Two cranks of a lift, front and rear, must turn together, and a rod on each side of the robot joins them. The pins are 400 mm apart. On each pin sits a bought rod end whose threaded face is 50 mm from the pin's centre, with an M12 thread 22 mm deep; both hands are sold. Lock nuts 6 mm thick go between rod and rod ends. The rod pulls with up to 5.4 kN when the lift is at its peak. It passes a bearing housing that leaves a radius of 21 mm round its axis. Fitters have to set the length with the rod in place, so that front and rear rise level. Six hundred are wanted each year.

Setting the length in place calls for a turnbuckle: opposite threads, so that turning the rod draws both ends in or out. One turn changes the length by 2 x 1.75 = 3.5 mm.

The rod is turned from C45 bar, zinc-plated, 14 mm in diameter and 280 mm long between its threads. Each M12 thread is 28 mm long: 18 mm sit in the rod end, 6 mm take the lock nut, and the last 4 mm are mostly the groove where the thread ends.

The weakest section is the relief where a thread ends, 9.2 mm across. There 5.4 kN makes 81 MPa, moderate for C45. The load is a pull, so buckling doesn't size the bar.

Two flats, 12 mm apart and 20 mm long, are milled at mid-length for a spanner, where it has most room between the cranks.

The model, in CadQuery:

```python
"""Tie rod."""

import cadquery as cq

PITCH = {3: 0.5, 4: 0.7, 5: 0.8, 6: 1, 8: 1.25, 10: 1.5, 12: 1.75}
TRACK_X = 200
TIE_D = 14
TIE_THREAD = 28
TIE_FLATS = (12, 20)
ROD_END_L = 50
ROD_END_GRIP = 18


def thread_relief(thread):
    """Radius and width of the groove in which a thread ends."""
    return thread / 2 - 0.8 * PITCH[thread], thread / 4


def stud_profile(d, length, thread, ends):
    """A bar with a thread and its relief at each end, as (radius, z) from the lower end up."""
    root, relief = thread_relief(thread)
    tip = lambda l: [(root, l), (thread / 2, l - (thread / 2 - root)), (thread / 2, relief), (root, relief), (root, 0), (d / 2, 0)]
    return [(r, -z) for r, z in tip(ends[0])] + [(r, length + z) for r, z in reversed(tip(ends[1]))]


def stud(d, length, thread, ends):
    points = [(0, -ends[0]), *stud_profile(d, length, thread, ends), (0, length + ends[1])]
    return cq.Workplane("XZ").polyline(points).close().revolve(360, (0, 0, 0), (0, 1, 0))


TIE_ROD = (TIE_D, 2 * (TRACK_X - ROD_END_L + ROD_END_GRIP - TIE_THREAD), 12, (TIE_THREAD, TIE_THREAD))

blank, (flats, length) = stud(*TIE_ROD), TIE_FLATS
cutters = (
    cq.Workplane("XY", origin=(0, 0, TIE_ROD[1] / 2))
    .rarray(flats + TIE_D, 1, 2, 1)
    .box(TIE_D, TIE_D, length)
)

result = blank.cut(cutters)
```
